Where a belt turns down at the end of a pick conveyor, fingers could be drawn in between the belt and the fixed stop that halts the cases. This piece closes that nip to a gap of 4 mm at most. From the shaft axis, the belt's outer face runs round at 58.1 mm radius. The stop's face stands 60 mm beyond the axis, and its lower edge 53.1 mm above it. The conveyor's side plates are 372 mm apart inside, with their top edges 56.1 mm above the axis. Cases of 20 kg slide over at belt height and must not catch. A hand may press with 50 N. 48 a year.

I fill the space with a flat strip of 3 mm stainless 304, laser-cut, 372 mm long, and welded to the side plates at both ends.

Its underside is level with the stop's lower edge and its top with the side plates. That puts it 2 mm below the belt's surface, so cases pass over without touching an edge.

The width of 32 mm comes from the nip. The strip's lower front edge then lies 28 mm beyond the shaft axis and 53.1 mm above it, which is 60 mm from the axis, or about 2 mm off the belt. A wider strip would soon rub.

Pressed with 50 N in the middle, and held by its welds, it bends about 1 mm at 48 MPa, so it still clears the belt. The edges of both faces are broken by 0.3 mm, since this is where hands and cartons pass.

The model, in build123d:

```python
"""Nip plate."""

from functools import cache
from build123d import *

class Sizes:
    """A group of named sizes."""

    def __init__(self, **sizes):
        vars(self).update(sizes)


EDGE_BREAK = 0.3  # on the cut edges that a hand meets, where a piece is too large to be tumbled
SIDE_T = 4
SIDE_OUT = 190
SIDE_IN = SIDE_OUT - SIDE_T
NIP_PLATE = Sizes(t=3, reach=32)  # it closes the nip between belt and case stop to a gap of 2


def break_edges(faces):
    """Breaks the edges of these faces of the piece being built."""
    chamfer([edge for face in faces for edge in face.edges()], EDGE_BREAK)


def block(x, y, z, mode=Mode.ADD):
    """A box between two x, two y and two z in the piece being built."""
    with Locations((sum(x) / 2, sum(y) / 2, sum(z) / 2)):
        Box(abs(x[1] - x[0]), abs(y[1] - y[0]), abs(z[1] - z[0]), mode=mode)


@cache
def make_nip_plate():
    """It is welded between the sides of a pick conveyor, before the case stop.
    x = 0 is the stop's face, 60 beyond the shaft axis, and z = 0 the stop's lower edge, 53.1 above that axis; y = 0 is the belt's middle."""
    with BuildPart() as plate:
        block((-NIP_PLATE.reach, 0), (-SIDE_IN, SIDE_IN), (0, NIP_PLATE.t))
        break_edges(plate.faces().filter_by(Plane.XY))
    return plate.part


result = make_nip_plate()
```
